A vanity desk stands on two drawer pedestals, each 660 mm high and 544 mm deep. This part closes a pedestal at top and bottom, between two side boards 297 mm apart. Positions are from the middle of the pedestal's plan.

- Four a desk, 2,400 a year.
- Each side board has three 8 mm holes, 12 deep, for 30 mm dowels: at 0 and ±192 in depth, 9 mm in from the pedestal's top or bottom.
- The drawer fronts end 20.5 mm from the pedestal's top and bottom.
- A 6 mm back panel, its middle 259 behind centre, ends 12.5 mm from the pedestal's top and bottom.
- Four M6 x 35 bolts rise from inside the pedestal at ±208 in depth and ±96 in width. They must reach 15 to 18 mm into the case above. Only the top has them.
- Hidden behind a front strip. Turning a board over costs labour.

Top and bottom differ only in the bolts, so one pattern serves all four places; the lower deck simply leaves its bolt holes empty.

It is raw 18 mm MDF, since nobody sees it, sawn to 544 x 297. Its thickness clears the drawer fronts by 2.5 mm, and a 35 mm bolt reaches 17 mm into the case. The bolt holes are 7 mm, which gives M6 some play for lining up.

The back panel sits in a groove 6.3 wide and 6 deep. The groove leaves 12 mm of board and 0.5 mm beyond the panel's edge. Groove and bolt holes are machined from the inner face, so the board is not turned over.

The dowel holes go into the middle of the long edges, 20 deep. With 12 in the side board that makes 32 mm for a 30 mm dowel, so the joint closes before the dowel bottoms.

The model, in CadQuery:

```python
"""Pedestal deck."""

import cadquery as cq

BOARD = 18
PANEL = 6
CLAD_GLASS = 3
BED = 0.5
CLAD = CLAD_GLASS + BED
GROOVE = 6
FIT = 0.3
DOWEL_D = 8
EDGE_BORE = 20
BOLT_HOLE = 7
DEPTH = 550
PED_W = 340
LIP = 6
FRAME = BOARD + CLAD
OPEN_W = PED_W - 2 * FRAME
PED_L = DEPTH - LIP
BACK_AT = PED_L / 2 - 13  # groove for the back
DOWELS = (-192, 0, 192)  # along each joint
DECK_BOLTS = [(x, y) for x in (-208, 208) for y in (-96, 96)]  # one board serves as top and bottom; only the top one takes bolts


def edge_bores(xs, width, thickness, sides=(-1, 1)):
    """Dowel bores in the middle of a board's long edges, going inward."""
    bores = cq.Workplane("XY")
    for s in sides:
        bores = bores.union(
            cq.Workplane("XZ", origin=(0, s * width / 2, -thickness / 2))
            .pushPoints([(x, 0) for x in xs])
            .circle(DOWEL_D / 2)
            .extrude(s * EDGE_BORE)
        )
    return bores


deck = (
    cq.Workplane("XY")
    .rect(PED_L, OPEN_W)
    .extrude(-BOARD)
    .cut(cq.Workplane("XY").center(BACK_AT, 0).rect(PANEL + FIT, OPEN_W).extrude(-GROOVE))
    .cut(cq.Workplane("XY").pushPoints(DECK_BOLTS).circle(BOLT_HOLE / 2).extrude(-BOARD))
    .cut(edge_bores(DOWELS, OPEN_W, BOARD))
)

result = deck
```
